This lid closes a servo bay in the underside of a model aircraft's wing and carries the servo, which lies on its side on a block standing on the lid. With the bay's middle as datum, the skin opening is 80.6 mm fore and aft by 66.6 mm along the span, with 4.3 mm corners; a frame inside it has a 72 x 46 mm opening and four 1.6 mm pilot holes on 60 x 57 mm centres. The servo's shaft runs along the span, 10 mm aft of the middle and 10 mm above the lid's inner face; its arm, 2 mm thick and up to 7 mm wide, hangs down through the lid 18.5 mm inboard, swings 37° forward and 24° aft, and pulls with 20 N. Left and right wings need two each, 1,200 a year, exposed to damp grass.

The lid is the servo's mounting, so that undoing four screws brings out servo and linkage end together. 1.5 mm birch plywood is stiff enough for a 20 N pull, because the servo's block is glued across it and the frame backs its edges. It is 80 x 66 mm with 4 mm corners, which leaves 0.3 mm all round in the skin.

The arm needs a slot. At full forward swing its edge is about 12 mm ahead of the shaft where it leaves the lid, and about 8 mm behind it at full aft swing. The slot is 36 mm long and reaches 20 mm forward and 16 mm aft, offset toward the larger swing. At 4 mm wide it leaves 1 mm on each side of the arm.

The screw holes are 2.4 mm, plain and without countersinks. That keeps both faces alike, so the same laser-cut lid turned over fits the other wing. Paint seals it against damp.

The model, in FreeCAD:

```python
"""Wing servo cover."""

import FreeCAD as App
import Part
from FreeCAD import Vector

RIB, SPAR = 2, 3
THIN_PLY = 1.5
SCREW_CLEAR = 2.4
HALF_SPAN = 1050
TIP_Y = HALF_SPAN - SPAR
OUTER_RIBS = (450, 525, 600, 675, 750, 825, 900, 975, TIP_Y - RIB)
SERVO_BAYS = (OUTER_RIBS[0] + RIB, OUTER_RIBS[5] + RIB)
BAY = 73
COVER = (80, 66)
COVER_SCREWS = (60, 57)
COVER_R = 4
FLAP = {"horn_y": 470}
STANDARD = {"length": 40, "axis": 10}  # 37 g standard servo


def output_offset(servo):
    return servo["length"] / 2 - servo["axis"]


def slot(centre, length, width, height):
    x, y = centre
    r = width / 2
    h = length / 2 - r
    wire = Part.Wire([
        Part.LineSegment(Vector(x - h, y - r, 0), Vector(x + h, y - r, 0)).toShape(),
        Part.Arc(Vector(x + h, y - r, 0), Vector(x + h + r, y, 0), Vector(x + h, y + r, 0)).toShape(),
        Part.LineSegment(Vector(x + h, y + r, 0), Vector(x - h, y + r, 0)).toShape(),
        Part.Arc(Vector(x - h, y + r, 0), Vector(x - h - r, y, 0), Vector(x - h, y - r, 0)).toShape(),
    ])
    return Part.Face(wire).extrude(Vector(0, 0, height))


size = COVER
screws = COVER_SCREWS
slot_centre = (output_offset(STANDARD) - 2, FLAP["horn_y"] - SERVO_BAYS[0] - BAY / 2)
slot_length = 36

cover = Part.makeBox(size[0], size[1], THIN_PLY, Vector(-size[0] / 2, -size[1] / 2, 0))
corners = [e for e in cover.Edges if e.BoundBox.ZLength > THIN_PLY / 2]
cover = cover.makeFillet(COVER_R, corners)

holes = [
    Part.makeCylinder(SCREW_CLEAR / 2, THIN_PLY, Vector(sx * screws[0] / 2, sy * screws[1] / 2, 0))
    for sx in (-1, 1)
    for sy in (-1, 1)
]
holes.append(slot(slot_centre, slot_length, 4, THIN_PLY))
for hole in holes:
    cover = cover.cut(hole)

result = cover
Part.show(result)
```
